Between two links of a robot arm runs a turning seam, bridged by a thin PTFE band of Ø87.2 outside and 10.3 mm width. This part must hold the band down all round and keep splashes and dust out. It lies between two shoulders 10.4 mm apart, one of Ø90 and the other of Ø88.4 or Ø90, and may stand out to Ø93. The links turn up to 360° each way at 180°/s. Ten screws that part the links are hidden under the band, so an operator must get the part off and on again by hand, without parting the links. We need 6,000 a year.

An elastic ring does both jobs: it presses the band down evenly and can be stretched over the barrel for service. It is compression-moulded in nitrile rubber, in one closed piece, so there is no joint to leak.

The free bore is Ø85.3 for a bed of Ø87.2. That 2.2 % of stretch keeps it seated without glue or a clamp, while the PTFE beneath does the sliding.

At 10.3 mm it is as wide as the band and has 0.1 mm of play between the shoulders. The section is a plain rectangle 2.1 mm thick. Stretched on, it measures about Ø91.3, which is within the room given.

The part in build123d (millimetres):

```python
"""Large flat ring."""

import math
from dataclasses import dataclass
from build123d import *

SHOULDER_OFFSET = 119.85
BREAK = 0.3  # broken edge
BEARINGS = {"6803": (17, 26, 5), "6703": (17, 23, 4), "6701": (12, 18, 4)}
SEAM_GAP = 0.2
SEAM_STEP = 0.6  # the slide ring laps the housing by this much
SLIDE_RING_T = 0.5
KEY_PIN = (3, 8)
RING_FREE = 0.978  # a rubber ring's free bore, as a share of its bed
CAP_WALL = 2
WINDING_TOP = -5.5
END_WINDING = 4
SHAFT_SEAL, TUBE_SEAL = (17, 23, 3), (12, 16, 3)
BOARD_Z = 19
BOARD_T = 1.6
BOARD_TOP = BOARD_Z + BOARD_T
NOTCH_Y = (-13, 0)  # where the wires pass the board
HEAVY_SOCKETS, LIGHT_SOCKETS = ((20, 21), (23.5, 3.5), (24, -15)), ((11, 17), (16.8, -1.8), (15.5, -14.3))  # Micro-Fit for the bus and JST VH for the motor; JST XA
EYE_HEADROOM = 5.5


@dataclass(frozen=True)
class Size:
    """One size of joint module."""
    name: str
    r: float  # barrel
    end: float  # z of the barrel's output end
    port: float  # x of the port's face
    rim: float  # length of a coupling's rim
    spigot_r: float
    coupling: tuple  # radial screws: count, thread, length
    seam: tuple  # plane under the cap: z on the axis, slope
    crown: tuple  # plane on the cap: z on the axis, slope
    posts: tuple  # angles of the cap screws
    screw: float  # thread of the inner screws
    standoff: float
    gear: int
    gear_r: float
    shoulder: float  # z where the gear seats
    brim: float
    ring_w: float
    race_r: float
    pitch_r: float
    spline: tuple  # rigid spline: radius, z, width
    gear_screws: tuple  # count, radius, length
    flange_screws: tuple
    flange_t: float
    plate_t: float
    hub_r: float
    front_bearing: str
    stator_r: float
    gap_r: float
    rotor_bore: float
    motor_nm: tuple  # lasting, peak
    motor_amps: float  # lasting
    torque: tuple  # at the joint: lasting, peak
    speed: float
    brake_n: float  # on two dry bronze faces, friction 0.35 to 0.45, the star slips at 78 to 100 % of the joint's peak torque
    preload_n: float  # on the motor's bearings: a fifth more than the wave generator's thrust at peak torque
    fuse: float  # slow, before the wires to the next joint
    lead_length: float
    eye_d: float  # of the wire guide, a little under its bundle
    slit_w: float  # at the eye, under its thinnest wire
    guide_posts: tuple  # the two standoffs that carry it
    guide_knee: tuple  # takes its second arm round the plugs

    port_r = property(lambda m: m.r - 0.8)
    ring_r = property(lambda m: m.r - 0.4)
    rim_r = property(lambda m: m.r - 1.9)
    screw_z = property(lambda m: -m.coupling[1] - 1.2)  # the coupling's screws and dowel, from the rim's face
    slot_depth = property(lambda m: KEY_PIN[0] / 2 + BREAK - m.screw_z)
    post_r = property(lambda m: m.r - 8)
    board_r = property(lambda m: m.r - 4)
    notch_x = property(lambda m: m.r - (14 if m.heavy else 11))
    notch_y = property(lambda m: (NOTCH_Y[0], NOTCH_Y[1] + 4 * m.heavy))
    grommet_at = property(lambda m: (m.r - 8, m.notch_y[1] + 1.3))
    standoff_flats = property(lambda m: m.screw + 2.5)
    standoff_corners = property(lambda m: m.standoff_flats / math.cos(math.radians(30)))
    guide_bore = property(lambda m: m.standoff_corners / 2 - 0.08)
    eye_top = property(lambda m: m.crown[0] - CAP_WALL - EYE_HEADROOM)
    heavy = property(lambda m: m.motor_amps > 3)
    plate_r = property(lambda m: m.stator_r + m.plate_t)
    plate_top = property(lambda m: m.shoulder + m.plate_t)
    front_bearing_z = property(lambda m: m.plate_top - BEARINGS[m.front_bearing][2])
    seal_z = property(lambda m: m.front_bearing_z - 1 - SHAFT_SEAL[2])
    stack = property(lambda m: (m.plate_top + 1 + END_WINDING, WINDING_TOP - END_WINDING))
    ring_z = property(lambda m: m.shoulder - m.brim - m.ring_w)
    cam_z = property(lambda m: m.spline[1] + 0.5)
    shaft_z = property(lambda m: m.cam_z + TUBE_SEAL[2] + 0.5)
    flange_z = property(lambda m: m.spline[1] - m.flange_t)
    seat_z = property(lambda m: m.end - SEAM_GAP)  # face of the rim that takes the output flange
    depth = property(lambda m: m.seat_z - m.flange_z)
    well_z = property(lambda m: BOARD_TOP + m.standoff)
    wire_z = property(lambda m: m.crown[0] - CAP_WALL - 3)
    sockets = property(lambda m: dict(zip(("tube", "port", "motor"), HEAVY_SOCKETS if m.heavy else LIGHT_SOCKETS)))


LARGE = Size("Large", r=45, end=-58, port=SHOULDER_OFFSET - 58 - SEAM_GAP, rim=9.6, spigot_r=39, coupling=(10, 4, 10),
             seam=(28.3, 0.385), crown=(48, 0.08), posts=(60, 180, 300), screw=3, standoff=18,
             gear=17, gear_r=40, shoulder=-37, brim=3, ring_w=15, race_r=31.5, pitch_r=21.6, spline=(30, -65.5, 6.5),
             gear_screws=(8, 37, 25), flange_screws=(12, 27, 16), flange_t=5, plate_t=2.5, hub_r=16, front_bearing="6803",
             stator_r=30, gap_r=21.5, rotor_bore=33, motor_nm=(0.56, 1.6), motor_amps=4, torque=(39, 56), speed=180, brake_n=58, preload_n=80, fuse=3, lead_length=62,
             eye_d=2.35, slit_w=0.7, guide_posts=(180, 300), guide_knee=(5, -20))


def ring(bore, outside, width, z=0):
    with BuildPart() as part:
        with BuildSketch(Plane.XY.offset(z)):
            Circle(outside / 2)
            Circle(bore / 2, mode=Mode.SUBTRACT)
        extrude(amount=width)
    return part.part


def seam_width(m):
    return m.rim + SEAM_GAP + SEAM_STEP - 0.1


m = LARGE

result = ring(2 * RING_FREE * (m.rim_r + SLIDE_RING_T), 2 * m.r - 0.5, seam_width(m))
```
